A switch handle has to be carried above the middle of an insulating crossbar, 30 mm wide, directly over a live bolt head that is sunk in the bar and covered with epoxy. Two M8 bolts rise from the bar 40 mm to either side of the handle's axis and take washers 16 mm across and nuts; the handle has a 28 mm boss and an M8 screw that reaches 16 mm below its seat, must end clear of the bar, and takes a 16 mm washer, a spring washer and a nut, 10.4 mm high in all. The hand pushes or pulls across the bar with up to 300 N, 62 mm above that seat, in a dry cabinet, and 5,000 brackets are needed a year.

The handle's screw and nut need room above the bar, so the bracket is a hat: two flanges on the bar and a raised crown between them. At 21 mm high it lets the screw end 5 mm above the bar.

The crown has 16.7 mm of flat between its bends, just enough for the 16 mm washer underneath. The legs slope at 70 degrees. With a length of 100 mm, each flange reaches 2 mm past its bolt's washer. The flange holes are slots that run 8 mm inwards from the bolts.

The strip is 25 mm wide, within the bar's 30 mm. At the bar the hand's moment is 300 N × (62 + 21) mm = 25 Nm, which tries to twist the flanges off. They are weakest beside the slots, so I use 3 mm S355 and would test that place.

A progressive die pierces, bends and cuts the strip, with inside radii of one thickness. The crown's hole starts as a small pilot and is drilled to 9 mm after bending. Zinc plating follows.

The model, in build123d:

```python
"""Handle bracket."""

from math import radians, tan
from build123d import *

PITCH = 80
CLEAR = {5: 5.5, 6: 6.6, 8: 9, 10: 11}  # clearance holes, ISO 273
CORNER = 2
HAT_L, HAT_W, HAT_T, HAT_H, HAT_TOP, HAT_ANGLE, HAT_SLOT = 100, 25, 3, 21, 23, 70, 8


def mirrored(*half):
    return [*half, *[(-x, y) for x, y in reversed(half)]]


HAT_BASE = HAT_TOP / 2 + (HAT_H - HAT_T) / tan(radians(HAT_ANGLE))
HAT_LINE = mirrored((-HAT_L / 2, HAT_T / 2), (-HAT_BASE, HAT_T / 2), (-HAT_TOP / 2, HAT_H - HAT_T / 2))


def bent_strip(line, thickness, width):
    with BuildPart() as strip:
        with BuildSketch(Plane.YZ):
            with BuildLine():
                FilletPolyline(*line, radius=1.5 * thickness)
            trace(line_width=thickness)
        extrude(amount=width / 2, both=True)
    return strip.part


with BuildPart() as hat:
    add(bent_strip(HAT_LINE, HAT_T, HAT_W))
    ends = hat.edges().filter_by(Axis.Z).group_by(Axis.Y)
    fillet(ends[0] + ends[-1], CORNER)
    with BuildSketch():
        Circle(CLEAR[8] / 2)
        with GridLocations(0, PITCH - HAT_SLOT, 1, 2):
            SlotCenterToCenter(HAT_SLOT, CLEAR[8], rotation=90)
    extrude(amount=HAT_H, mode=Mode.SUBTRACT)

result = hat.part
```
